Two straight tubes carry water up the body of a suction pool cleaner. A valve at the lower end shuts each in turn, several times a second, and the moving water column gives the push.

Requirements for each tube:
- Ends bonded into sockets of 25.1 mm bore at their floors. The floors are 374 mm apart; the sockets are 20 mm deep below and 16 mm above.
- The passages beyond the sockets have a 22 mm bore.
- Saddles of 25.2 mm bore support one of the tubes along its length.
- Flow of 4.5 m³/h with little swirl; grit of 3 mm must pass.
- When the inlet shuts, the column pulls away from it: allow for a full 1 bar of outside pressure.
- Chlorinated water; one tube is in open sunlight.
- 60,000 a year.

Nothing changes along the tube's length, so it is a PVC extrusion sawn to 374 mm. PVC bonds well in the sockets, and at 60,000 a year one die serves every tube.

The outside is 25 mm, to suit sockets and saddles. A 1.5 mm wall gives the 22 mm bore of the passages beyond, so the water meets no step at the wall. Against collapse, 2E/(1 − ν²) × (t/D)³ with E = 3,000 MPa gives about 1.5 MPa, some fifteen times the 1 bar that the column can pull.

Eight ribs, 1.2 mm high and 1.2 mm wide, run the full length and keep the flow from swirling. They cost nothing extra in an extrusion. They take 12 mm² of the 380 mm² bore and leave 19.6 mm clear in the middle, ample for the grit. The water then moves at 3.4 m/s.

The model, in CadQuery:

```python
"""Drive tube."""

import cadquery as cq

TUBE_D = 25
TUBE_WALL = 1.5
TUBE_FROM = 128
TUBE_TO = 502
TUBE_RIBS, TUBE_RIB_H, TUBE_RIB_W = 8, 1.2, 1.2  # flow straighteners


def make_drive_tube():
    length = TUBE_TO - TUBE_FROM
    tube = (
        cq.Workplane("XY")
        .circle(TUBE_D / 2)
        .circle(TUBE_D / 2 - TUBE_WALL)
        .extrude(length)
    )
    ribs = (
        cq.Workplane("XY")
        .polarArray(TUBE_D / 2 - TUBE_WALL, 0, 360, TUBE_RIBS)
        .rect(2 * TUBE_RIB_H, TUBE_RIB_W)
        .extrude(length)
    )
    return tube.union(ribs)


result = make_drive_tube()
```
